This plate closes the arm clamp of a small camera quadcopter and carries its electronics. From the frame's centre, x right and y rearward, four arms lie under it at 37 degrees to x. M3 screws from below pass at (±19.6, ±27.2) into 6 mm standoffs, and end at (±31.6, ±11.2) in press nuts with 4.3 mm shanks, which this plate holds. Two more standoffs stand at (±12, 72). Boards bolt on at the centre (30.5 and 20 mm squares, M3) and at (0, 50.2) (25.5 and 20 mm squares, M2); the second board runs hot. A motor's 16 N, 115 mm out, prises the plate up with about 50 N at 45 mm from the centre. A camera cage fills the space ahead of y = -34 between x = ±13. We need 200 a year.

The plate must be flat, light and safe under bare solder joints, so it is 2.5 mm phenolic laminate, which doesn't conduct. It is routed with all holes through, and the outline's corners are rounded for the cutter.

Four ears reach out 45 mm over the arms, where the prising force acts. Across a pair of arm screws, 50 N x 12.9 mm bends about 27 mm of net width: 23 MPa, against about 100 MPa for the laminate.

Press-nut holes are 4.2 mm, a tight fit on the 4.3 mm shank, with 2.4 mm of laminate to the nearest edge. Standoff and stack holes are 3.2 mm, and the rear board's are 2.2 mm. The tail is 36 mm wide and runs 5 mm past the last standoffs. An 11 x 14 mm window lets air reach the hot board from below.

The part in FreeCAD (millimetres):

```python
"""Middle plate."""

import math

import FreeCAD as App
import Part
from FreeCAD import Vector

MOTOR_X, MOTOR_Y = 92, 69
ARM_ANGLE = math.degrees(math.atan2(MOTOR_Y, MOTOR_X))
DECK_T = 2.5
M3_CLEAR = 3.2
M2_CLEAR = 2.2
STACK_SQUARES = (30.5, 20)
VTX_SQUARES, VTX_Y = (25.5, 20), 50.2  # video transmitter to 33.5 square, M2; a DJI O3 takes its 200 mm camera cable
ROOT_HOLE_X, ROOT_HOLE_Y = 32, 10  # two holes abreast, so that an arm fits any corner either way up
EAR_Y = 33
EAR_FRONT, EAR_TIP = (31.3, EAR_Y), (38.3, 23.7)
EAR = [(*EAR_FRONT, 1.5), (*EAR_TIP, 1.5), (32.7, 16.9, 2)]
NUT_LAND = [(36.1, 13.4, 4)]
TAIL_Y = 77
TAIL_POST = (12, 72)
MIDDLE_BIGHT = [(8, -23, 4), (14.5, -EAR_Y, 1.5)]
MIDDLE_TAIL = [(18, EAR_Y, 4), (18, 67, 6), (16, TAIL_Y, 3.5)]
MIDDLE_WINDOW, WINDOW_R = (53, 11, 14), 2.5  # cools the video transmitter
VENT_X, VENT_Y, VENT_L, VENT_W = 3.5, 29, 20, 3.4
CENTRE_HOLE_D = 6
NUT_HOLE_D = 4.2


def turned(x, y, angle):
    a = math.radians(angle)
    return x * math.cos(a) - y * math.sin(a), x * math.sin(a) + y * math.cos(a)


def both_sides(half):
    """A right half, and its mirror image across the y axis."""
    return half + [(-x, *rest) for x, *rest in reversed(half) if x]


def both_flanks(half):
    """An upper half, and its mirror image across the x axis."""
    return [(x, -y, *rest) for x, y, *rest in half if y] + half[::-1]


def four_ways(x, y):
    return [(x, -y), (-x, -y), (x, y), (-x, y)]


def square(side, y=0):
    return [(a, y + b) for a, b in four_ways(side / 2, side / 2)]


def outline(corners):
    """A face through corners (x, y, radius)."""
    points = [Vector(x, y, 0) for x, y, radius in corners]
    arcs = []
    for i, (x, y, radius) in enumerate(corners):
        corner = points[i]
        back = (points[i - 1] - corner).normalize()
        ahead = (points[(i + 1) % len(points)] - corner).normalize()
        half_angle = back.getAngle(ahead) / 2
        reach = radius / math.tan(half_angle)
        middle = (back + ahead).normalize() * (radius / math.sin(half_angle) - radius)
        arcs.append((corner + back * reach, corner + middle, corner + ahead * reach))
    edges = []
    for i, (start, middle, end) in enumerate(arcs):
        edges.append(Part.Arc(start, middle, end).toShape())
        edges.append(Part.LineSegment(end, arcs[(i + 1) % len(arcs)][0]).toShape())
    return Part.Face(Part.Wire(edges))


def slot(x, y, length, width):
    """A round-ended slot along y, centred on (x, y)."""
    r = width / 2
    h = length / 2 - r
    top_right, top_left = Vector(x + r, y + h, 0), Vector(x - r, y + h, 0)
    low_right, low_left = Vector(x + r, y - h, 0), Vector(x - r, y - h, 0)
    return Part.Face(Part.Wire([
        Part.Arc(top_right, Vector(x, y + h + r, 0), top_left).toShape(),
        Part.LineSegment(top_left, low_left).toShape(),
        Part.Arc(low_left, Vector(x, y - h - r, 0), low_right).toShape(),
        Part.LineSegment(low_right, top_right).toShape(),
    ]))


def holes(spots, diameter):
    return [Part.makeCylinder(diameter / 2, DECK_T, Vector(x, y, 0)) for x, y in spots]


ARM_POSTS = four_ways(*turned(ROOT_HOLE_X, ROOT_HOLE_Y, ARM_ANGLE))
ARM_NUTS = four_ways(*turned(ROOT_HOLE_X, -ROOT_HOLE_Y, ARM_ANGLE))
TAIL_POSTS = both_sides([TAIL_POST])
STACK_HOLES = [spot for side in STACK_SQUARES for spot in square(side)]
VTX_HOLES = [spot for side in VTX_SQUARES for spot in square(side, VTX_Y)]
EARS = both_flanks(EAR + NUT_LAND)

up = Vector(0, 0, DECK_T)
plate = outline(both_sides(MIDDLE_BIGHT + EARS + MIDDLE_TAIL)).extrude(up)

cuts = [slot(x, VENT_Y, VENT_L, VENT_W).extrude(up) for x in (VENT_X, -VENT_X)]
window_y, window_w, window_l = MIDDLE_WINDOW
cuts.append(outline(both_sides([
    (window_w / 2, window_y - window_l / 2, WINDOW_R),
    (window_w / 2, window_y + window_l / 2, WINDOW_R),
])).extrude(up))
cuts += holes([(0, 0)], CENTRE_HOLE_D)
cuts += holes(ARM_POSTS + TAIL_POSTS + STACK_HOLES, M3_CLEAR)
cuts += holes(ARM_NUTS, NUT_HOLE_D)
cuts += holes(VTX_HOLES, M2_CLEAR)

result = plate.cut(cuts)
Part.show(result)
```
